Where the column of a clad gantry meets its beam, the cladding has a sloping inner corner. This part closes it from below.
- The slope starts at the top of the column's cladding and runs 210 mm inward and 213 mm up, 299 mm along.
- Front and rear cover sheets stand 440 mm apart, inside to inside. The part fits between them.
- M4 screws come through those sheets, 14 mm above the slope line, at 60 and 229 mm along it from the lower end. There is no access from inside.
- The beam's level bottom sheet runs on above the part, at the height of the slope's upper end.
- It carries only itself, is taken off for cable work, and hands touch its underside.
- 120 a year.

A 2 mm S235 sheet bent into a shallow channel closes the slope and brings its own fixing faces. It is 439 mm wide over the flanges, ±0.5 mm, in the 440 mm between the front and rear sheets. At the full 440 mm it would have no play, and would jam with paint or a slightly wide bend. The screws close the gap of 0.5 mm a side. It is 293 mm long, which leaves 2 mm at the lower end and 4 mm at the upper.

The flanges are 24 mm deep. That holds the screw line at 14 mm with room for a nut round it. Each flange has two 5.4 mm holes for self-clinching M4 nuts, because nobody can hold a loose nut inside.

At the upper end the square corners of the flanges would run into the beam's level sheet, so they are cut off at a slant.

Laser cutting and two bends need no special tool at this volume. The cut edges round the underside are broken by 0.3 mm for the hands that lift it off. Fingers also close round the edges of the sheet's inner side, which the laser leaves sharp, so these are broken by 0.3 mm too.

CAD program (build123d, mm):

```python
"""Knee plate. The origin is the lower end of the slope line, midway between the front and rear sheets.
x runs across to those sheets, y square to the slope into the cladding, and z up along the slope; the underside looks to -y."""

import math
from typing import NamedTuple
from build123d import *

CUT = Mode.SUBTRACT
PITCH = {3: 0.5, 4: 0.7, 5: 0.8, 6: 1.0, 8: 1.25, 10: 1.5, 12: 1.75, 16: 2.0, 20: 2.5}  # ISO metric coarse
LEAD_IN = 0.5
POINT = 140
JIG_POINT = 118


class Holes(NamedTuple):
    """Like holes that go into a face. kind: through, blind, tap, tap through, ream, ream through, jig blind or jig ream (down to the drill's point)."""
    face: Plane
    points: list
    d: float
    depth: float
    kind: str = "through"
    sink: tuple = (0, 0)  # counterbore: diameter, depth

    @property
    def core(self):
        return round(self.d - PITCH[self.d], 1) if "tap" in self.kind else round(self.d - 0.2 * ("ream" in self.kind), 1)

    @property
    def drilled(self):
        return self.depth + {"tap": 3 * PITCH.get(self.d, 0), "ream": 1}.get(self.kind, 0)


class Bore(NamedTuple):
    """A round seat in a face, from one level down to another, with a chamfer at its mouth if it is a fit."""
    face: Plane
    d: float
    depth: float
    start: float = 0
    at: tuple = (0, 0)
    fit: bool = False


def facing(way, level, at=(0, 0)):
    """The face that looks along "+X" ... "-Z" at that coordinate. Its x is the piece's y on an X face, else the piece's x."""
    normal = Vector(*[(way[1] == a) * (1 if way[0] == "+" else -1) for a in "XYZ"])
    k = "XYZ".index(way[1])
    return Plane((*at[:k], level, *at[k:]), (0, 1, 0) if way[1] == "X" else (1, 0, 0), normal)


def spun(profile):
    """The solid that a profile of (radius, z) sweeps about z; a third number rounds that corner."""
    with BuildPart() as solid:
        with BuildSketch(Plane.XZ) as half:
            Polygon(*[corner[:2] for corner in profile], align=None)
            for r, z, rounding in (corner for corner in profile if len(corner) == 3):
                fillet(half.vertices().sort_by_distance((r, z, 0))[0], rounding)
        revolve(axis=Axis.Z)
    return solid.part


def figure(points, r=0):
    with BuildSketch() as outline:
        Polygon(*points, align=None)
        if r:
            fillet(outline.vertices(), r)
    return outline.sketch


def prism(outline, z0, z1, plane=Plane.XY, taper=0):
    """An outline drawn out from z0 to z1 of a plane; with a taper it narrows on the way."""
    with BuildPart() as solid:
        with BuildSketch(plane.offset(z0)):
            add(outline)
        extrude(amount=abs(z1 - z0), dir=plane.z_dir * math.copysign(1, z1 - z0), taper=taper)
    return solid.part


def drill(*groups):
    """Cuts Holes and Bores from the piece that is being built."""
    for g in groups:
        r = g.d / 2
        if isinstance(g, Bore):
            mouth = [(r + LEAD_IN, -g.start), (r, -g.start - LEAD_IN)] if g.fit else [(r, -g.start)]
            profile, points = [(0, -g.start), *mouth, (r, -g.depth), (0, -g.depth)], [g.at]
        else:
            mouth = [(g.sink[0] / 2, 0), (g.sink[0] / 2, -g.sink[1]), (r, -g.sink[1])] if g.sink[0] else [(r, 0)]
            floor = [(g.core / 2, -g.depth), (g.core / 2, -g.drilled)] * (g.drilled > g.depth)
            tip = 0 if "through" in g.kind else g.core / 2 / math.tan(math.radians((JIG_POINT if "jig" in g.kind else POINT) / 2))
            profile, points = [(0, 0), *mouth, (r, -g.depth), *floor, (0, -g.drilled - tip)], g.points
        tool = spun(profile)
        with Locations(*[g.face.location * Pos(*p) for p in points]):
            add(tool, mode=CUT)


class Fold(NamedTuple):
    """Bent sheet: the corners of its middle line in x and y, its thickness (also the inside radius), and its ends along z."""
    corners: list
    t: float
    z: tuple

    def solid(self):
        points = [Vector(*p) for p in self.corners]
        ways = [(b - a).normalized() for a, b in zip(points, points[1:])]
        lefts, radii = [], {}
        for a, b in zip(ways[:1] + ways, ways + ways[-1:]):
            lefts.append(Vector(-a.Y - b.Y, a.X + b.X) * (self.t / 2 / (1 + a.dot(b))))
        for p, left, a, b in zip(points[1:], lefts[1:], ways, ways[1:]):
            turn = math.copysign(1, a.cross(b).Z)
            radii[tuple(p + left * turn)], radii[tuple(p - left * turn)] = self.t, 2 * self.t
        with BuildSketch() as section:
            Polygon(*[tuple(p - n)[:2] for p, n in zip(points, lefts)], *[tuple(p + n)[:2] for p, n in zip(points, lefts)][::-1], align=None)
            for corner, radius in radii.items():
                fillet(section.vertices().sort_by_distance(corner)[0], radius)
        return prism(section.sketch, *self.z)


CLINCH_HOLE = 5.4  # for a self-clinching nut M4
SKIN = 2
DEPTH = 219.5  # half the width over the flanges: 439 +-0.5, in the 440 between the front and rear sheets
EDGE_BREAK = 0.3  # on the cut edges of both sides of the sheet
KNEE_Z = 2002
KNEE_OUT = 210
FASCIA_Z = 2215
MID_SKIN = SKIN / 2
KNEE_LONG, KNEE_FLANGE = math.hypot(KNEE_OUT, FASCIA_Z - KNEE_Z), 24
KNEE_FOLD = Fold([(MID_SKIN - DEPTH, KNEE_FLANGE), (MID_SKIN - DEPTH, MID_SKIN), (DEPTH - MID_SKIN, MID_SKIN), (DEPTH - MID_SKIN, KNEE_FLANGE)], SKIN, (2, KNEE_LONG - 4))
KNEE_SCREWS = [(14, 60), (14, KNEE_LONG - 70)]  # up from the knee, along it
KNEE_HOLES = [Holes(facing(way, side * DEPTH), [(y, side * z) for y, z in KNEE_SCREWS], CLINCH_HOLE, SKIN) for way, side in (("+X", 1), ("-X", -1))]


def worked(blank, *holes, less=()):
    with BuildPart() as piece:
        add(blank)
        if less:
            add(list(less), mode=CUT)
        drill(*holes)
    return piece.part


def cut_edges(blank, point):
    """The edges round that side of a flat or bent sheet on which the point lies."""
    side, rim = [blank.faces().sort_by_distance(point)[0]], []
    for face in side:
        for edge in face.outer_wire().edges():
            beside = next(f for f in blank.faces() if f != face and edge in f.edges())
            if beside.normal_at(edge @ 0.5).get_angle(face.normal_at(edge @ 0.5)) > 45:
                rim.append(edge)
            elif beside not in side:
                side.append(beside)
    return rim


def dressed(blank, *points):
    """The sheet with the cut edges of the sides at these points broken."""
    with BuildPart() as piece:
        add(blank)
        chamfer([edge for point in points for edge in cut_edges(piece.part, point)], EDGE_BREAK)
    return piece.part


def knee_blank():
    end = KNEE_FOLD.z[1]
    under_fascia = figure([(2 * SKIN, end), (KNEE_FLANGE, end - KNEE_FLANGE), (KNEE_FLANGE, end)])
    return worked(KNEE_FOLD.solid(), *KNEE_HOLES, less=[prism(under_fascia, -DEPTH, DEPTH, Plane.YZ)])


result = dressed(knee_blank(), (0, 0, KNEE_LONG / 2), (0, SKIN, KNEE_LONG / 2))  # underside and inner side
```
